Design the seat for one corner of a machined lift base in a welded steel chassis. The base's underside must lie 9.5 mm above the 3 mm floor plate. An upright web runs beside it. Measure y inboard from the web's face and x from the seat's middle. The base's corner is 104 mm long and ends at y = 4. It is held by two M8 screws at x = ±44.5, y = 12, and at the two front corners located by a 6 mm dowel at x = 24, y = 12. The web is 6.35 thick and has a notch at floor level, 24.2 wide and 9.7 high, centred on x = 0. The floor plate has a 9 mm hole under each screw and each dowel. Each corner carries up to 2.5 kN downwards, and the lift's drive pushes the whole base fore and aft with 6.6 kN. Left and right corners are mirrored. Four go into each robot, so 800 a year.

The 9.5 mm gap is a stock plate thickness, so one flat piece of 9.53 mm S355 fills it without machining. It is laser-cut, 104 x 35 mm, to support the full length of the base's corner.

A 24 mm wide tenon enters the web's notch and stops 1 mm short of its far face. That sets the pad's place along the web for welding and leaves a groove for the weld on the back. The M8 threads run right through, so 9.5 mm of steel thread holds each screw, more than its diameter. The dowel hole goes through too, with a lead-in at both mouths. As nothing is one-sided, the same piece turned over serves the other side.

The four pads are welded while clamped to one flat jig plate, which keeps their tops in one plane for the machined base. Welding still moves plates by more than a dowel allows. So threads and dowel holes are made after welding, through one drill jig that has the lift base's own hole pattern.

CAD program (OpenSCAD, mm):

```openscad
// Bearing pad. Carries a corner of the lift base; its tenon lies in a notch of the web.
//
// Drawn for the left side: x runs forward from the seat's middle, z up from the floor plate,
// and y outboard from the robot's middle, so the web's face lies at y = 232 and the brief's y is 232 less the y here.

$fn = 96;

SIDES = [1, -1];  // both ways along x
PLATE = 6.35;
MEDIUM = 9.53;
LEAD = 0.5;
DOWEL_D = 6;
BLOCK_Y = 197;
BASE_BACK = 39;
BASE_TOE = 65;
BASE_PITCH = 89;
BASE_SCREW_Y = 220;
BASE_DOWEL_OFF = 24;
WEB_Y = 232;
TENON_L = 12;
eps = 0.01;

function both_sides(half) = concat(
    half,
    [for (i = [len(half) - 1 : -1 : 0]) [-half[i][0], half[i][1]]]
);

// A through bore from z = 0 with a lead-in at both mouths, as a cutter.
module bore(d, long) {
    rotate_extrude()
        polygon([
            [0, -eps],
            [d / 2 + LEAD, -eps],
            [d / 2 + LEAD, 0],
            [d / 2, LEAD],
            [d / 2, long - LEAD],
            [d / 2 + LEAD, long],
            [d / 2 + LEAD, long + eps],
            [0, long + eps]
        ]);
}

// Round holes along z, as a cutter.
module holes(points, d, z0, z1) {
    for (q = points)
        translate([q[0], q[1], z0 - eps])
            cylinder(d = d, h = z1 - z0 + 2 * eps);
}

half = (BASE_BACK + BASE_TOE) / 2;

difference() {
    linear_extrude(height = MEDIUM)
        polygon(both_sides([
            [half, BLOCK_Y],
            [half, WEB_Y],
            [TENON_L, WEB_Y],
            [TENON_L, WEB_Y + PLATE - 1]
        ]));
    holes([for (s = SIDES) [s * BASE_PITCH / 2, BASE_SCREW_Y]], 8, 0, MEDIUM);
    translate([BASE_DOWEL_OFF, BASE_SCREW_Y, 0])
        bore(DOWEL_D, MEDIUM);
}
```
